In the elbow of a climbing robot, an aluminium planet carrier turns round the servo's horn and needs a radial bearing. Heights are from the servo's front face.

- Horn: 28 mm across, 3 mm high, turning, true to the joint's axis.
- A hub 29 mm across stands on the horn up to 7 mm.
- Carrier journal: 31.9 mm across, from 5 to 10.5 mm.
- A fixed ring gear with a 38 mm bore goes over the part and must be centred by it.
- M2.5 threads in the servo's case: 4 mm off the axis toward its nose and 17.3 mm to either side. The ring has pockets for screw heads, up to 4.7 mm high.
- Radial load about 50 N, ±90° of swing at up to 126°/s, without grease.
- 4 a year.

Acetal runs dry against aluminium, and the load is light: 50 N on 32 × 5.5 mm is 0.3 MPa. It also turns cleanly to a close fit, and this part is mostly fits.

Three diameters share one axis. A 28.1 mm pilot, 2 mm deep, finds centre on the horn's rim. The 32 mm bearing above it gives the journal 0.1 mm of play and clears the 29 mm hub. The 37.9 mm outside centres the ring gear. Bearing and pilot are turned in one chucking with the outside, so the errors don't add up.

The sleeve is 10.5 mm high, level with the top of the journal, and its wall is about 3 mm. Two slots, open to the outside, are then milled for the fixing screws. Their heads sit on the 2 mm floor, below the carrier's lower edge at 5 mm, and stand out into the ring's pockets.

CAD program (CadQuery, mm):

```python
"""Ring sleeve. The plain bearing in which the carrier turns. The horn's rim centres it, and it centres the ring gear."""

import cadquery as cq

CLOSE = 0.1  # play on the horn's rim, and in the ring gear's bore
LEAD_IN, EDGE_BREAK = 0.5, 0.3
COUNTERBORE = {2: 4.3, 2.5: 5, 2.6: 5.3, 3: 6, 4: 7.5}
MX_ROWS = (4, -18, -40)
MX_SIDE = 17.3
MX_HORN_D = 28
CARRIER_Z = 7.5
CARRIER_PLATE = 3
RING_BORE = 38
SLEEVE_BORE, SLEEVE_FLOOR, SLEEVE_SLOT = 32, 2, 3

SLEEVE_D, SLEEVE_PILOT_D, SLEEVE_TOP = RING_BORE - CLOSE, MX_HORN_D + CLOSE, CARRIER_Z + CARRIER_PLATE
SLEEVE_SCREWS = [(MX_ROWS[0], y) for y in (-MX_SIDE, MX_SIDE)]

sleeve = (
    cq.Workplane("XY")
    .circle(SLEEVE_D / 2)
    .extrude(SLEEVE_TOP)
    .edges("%CIRCLE")
    .chamfer(EDGE_BREAK)
    .faces(">Z")
    .workplane(origin=(0, 0, SLEEVE_TOP))
    .hole(SLEEVE_BORE, SLEEVE_TOP - SLEEVE_FLOOR)
    .faces(">Z")
    .edges(cq.selectors.RadiusNthSelector(0))
    .chamfer(LEAD_IN)
    .faces(">Z")
    .workplane(origin=(0, 0, SLEEVE_TOP))
    .hole(SLEEVE_PILOT_D)
)

for z, width in ((0, SLEEVE_SLOT), (SLEEVE_FLOOR, COUNTERBORE[2.5])):
    slots = (
        cq.Workplane("XY", origin=(0, 0, z))
        .pushPoints([(x, 2 * y) for x, y in SLEEVE_SCREWS])
        .slot2D(2 * MX_SIDE + width, width, 90)
        .extrude(SLEEVE_TOP)
    )
    sleeve = sleeve.cut(slots)

result = sleeve
```
